The rotor of a dry vane pump turns at 1370 rpm with 2.58 N m, 5.2 N m at peak, in an iron bore 80 mm across and 55 mm long, its axis 5.9 mm above the bore's; 150 a year. It drives four loose carbon vanes, 30 mm deep and 4 mm thick, which are thrown outward by rotation alone. Measured outward from each end of the bore, a 6203 bearing (17 mm bore) sits at 10 to 22 mm, the front one behind a 1 mm shim and held by an M8 bolt and washer so that it can be slid off for new vanes; at the rear a coupling hub with a 14 mm bore and 5 mm key covers 25 mm of shaft, ending 105 mm from the bore's front.

Shaft and rotor are one piece of C45, so no joint can upset the fine gaps. It is turned, slotted on a mill and then ground. The body is 68 mm across, which leaves 0.1 mm at the top of the bore, and 54.9 mm long, which leaves 0.05 mm at each end.

Four radial slots deep enough for 30 mm vanes would leave a core only about 8 mm across. Each slot is therefore set 12 mm off the axis. It passes the 19.5 mm shaft shoulder with 0.2 mm to spare and leaves a solid core. The slots are 4.1 mm wide, so the vanes slide freely, and at full reach more than half of each vane is still guided.

The rear journal is 17.01 mm, a press fit. The front is 16.99 mm, so its bearing slides off. It ends 0.8 mm inside the bearing's face, so the washer clamps the ring and not the shaft.

The model, in build123d:

```python
"""Pump rotor."""

from build123d import *

M8 = (8, 1.25, 6.8)
RUN_OUT = 3  # pitches of drilled hole under a blind thread
LEAD_IN = 0.5
CYL_L = 55
ROTOR_D = 68
END_PLAY = 0.05
SHAFT_TAP = 16
VANE_OFFSET = 12
VANE_SLOT = 4.1
VANE_ROOT = 0.5
SHIELD_T = 22
BEARING_W = 12
KEY_TIGHT = 0.02
SHOULDER_D, DRIVE_D, DRIVE_END = 19.5, 14, -105
REAR_JOURNAL, FRONT_JOURNAL = 17.01, 16.99  # m5 and g5; the front ring is clamped, and slides off when the vanes are changed
SHIM_T = 1
KEY_W, KEY_L, KEY_DEPTH, KEY_Z = 5, 20, 3, -93  # DIN 6885
HUB_L = 25
DOWN = (Align.CENTER, Align.CENTER, Align.MAX)
CUT = Mode.SUBTRACT


def sunk(diameter, depth):
    """A plain hole, down from the current locations."""
    Cylinder(diameter / 2, depth, align=DOWN, mode=CUT)


def tapped(size, depth):
    """A blind thread and its run-out, down from the current locations."""
    sunk(size[0], depth)
    sunk(size[2], depth + RUN_OUT * size[1])


def turned(outline, mode=Mode.ADD):
    """Revolves (radius, z) points about z."""
    with BuildSketch(Plane.XZ) as sketch:
        Polygon(*outline, align=None)
    revolve(sketch.sketch, Axis.Z, mode=mode)


BEARING_Z = SHIELD_T - BEARING_W  # from the cylinder's face
FRONT_SHOULDER, JOURNAL_END = BEARING_Z - SHIM_T, SHIELD_T - 0.8

rear = -CYL_L - BEARING_Z
with BuildPart() as rotor:
    turned([(0, DRIVE_END), (DRIVE_D / 2 - LEAD_IN, DRIVE_END), (DRIVE_D / 2, DRIVE_END + LEAD_IN), (DRIVE_D / 2, DRIVE_END + HUB_L), (REAR_JOURNAL / 2 - LEAD_IN, DRIVE_END + HUB_L),
            (REAR_JOURNAL / 2, DRIVE_END + HUB_L + LEAD_IN), (REAR_JOURNAL / 2, rear), (SHOULDER_D / 2, rear), (SHOULDER_D / 2, END_PLAY - CYL_L), (ROTOR_D / 2, END_PLAY - CYL_L),
            (ROTOR_D / 2, -END_PLAY), (SHOULDER_D / 2, -END_PLAY), (SHOULDER_D / 2, FRONT_SHOULDER), (FRONT_JOURNAL / 2, FRONT_SHOULDER), (FRONT_JOURNAL / 2, JOURNAL_END - LEAD_IN),
            (FRONT_JOURNAL / 2 - LEAD_IN, JOURNAL_END), (0, JOURNAL_END)])
    with PolarLocations(0, 4):
        with Locations((VANE_ROOT, VANE_OFFSET, 0)):
            Box(ROTOR_D, VANE_SLOT, CYL_L, align=(Align.MIN, Align.CENTER, Align.MAX), mode=CUT)
    with BuildSketch(Plane((0, DRIVE_D / 2 - KEY_DEPTH, KEY_Z), (0, 0, 1), (0, 1, 0))):
        SlotOverall(KEY_L, KEY_W - KEY_TIGHT)
    extrude(amount=KEY_W, mode=CUT)
    with Locations((0, 0, JOURNAL_END)):
        tapped(M8, SHAFT_TAP)

result = rotor.part
```
